- Supports a strap, grain side down, under a fixed blade while the strap is pulled through by hand.
- Datum: middle of the axis.
- Bearings: inner rings 5.6 mm outside, 4 mm bore, inner faces at ±54.9 mm. The outer rings' flanges, 11.6 mm across, start at the same plane and stand still. They are loose endways and must not slide out inward.
- At each end a pin enters: a 3.99 mm journal for 3.5 mm, then an M3 thread from 5 to 9.5 mm deep.
- Blade edge: 7.33 mm from the axis, where 0.33 mm of leather is to remain.
- Fixed ledges at ±48.7 to ±54.7 mm catch the ends, with up to 105 N each, when the roller is lowered.
- Load: 170 N spread along the length.
- Damp, tannin-rich leather that must not be marked.
- 3,000 a year.

The blade distance settles the diameter: 7.33 − 0.33 gives a 7 mm radius, a stock 14 mm ground bar. It is 304, which does not stain damp leather, and it is polished. Under 170 N it bends about 0.009 mm, so the gap stays even.

The barrel is 108.8 mm long, which brings its ends over the ledges. A 5.5 mm boss, 0.5 mm long, stands on each end. It touches only the bearing's inner ring and holds the barrel clear of the still outer flange. The end face is 13 mm across inside its chamfer, wider than that flange, so it also shuts the bearing in.

Each end has a 4 mm pilot bore, 4 mm deep, ahead of the M3 thread. The pilot centres the pin, which a thread alone would not do. The bar is held by its barrel in a collet for this, so that the pilots run true to the surface that sets the thickness.

The model, in CadQuery:

```python
"""Roller."""

import cadquery as cq

M3 = 3
M3_CORE = 2.5
HANDLE_W = 120
HANDLE_T = 4
ROLLER_D, ROLLER_CHAMFER = 14, 0.5
BOSS_D, BOSS_L = 5.5, 0.5  # boss and pin's head touch the inner ring only
BEARING_BORE = 4
FLANGE_T = 0.8
END_PLAY = 0.3  # between each flange and its arm, for the bent handle's width
PILOT_DEPTH, PIN_TAP_DEPTH, PIN_CORE_DEPTH = 4, 11.5, 13.5  # an H7 pilot centres the journal
BEARING_X = HANDLE_W / 2 - HANDLE_T - FLANGE_T - END_PLAY
ROLLER_L = 2 * (BEARING_X - BOSS_L)

roller = (
    cq.Workplane("XY")
    .circle(ROLLER_D / 2)
    .extrude(ROLLER_L / 2, both=True)
    .edges("%CIRCLE")
    .chamfer(ROLLER_CHAMFER)
    .union(cq.Workplane("XY").circle(BOSS_D / 2).extrude(BEARING_X, both=True))
)
for end in (">Z", "<Z"):
    for diameter, depth in (
        (M3_CORE, PIN_CORE_DEPTH),
        (M3, PIN_TAP_DEPTH),
        (BEARING_BORE, PILOT_DEPTH),
    ):
        roller = roller.faces(end).workplane(origin=(0, 0, 0)).hole(diameter, depth)

result = roller
```
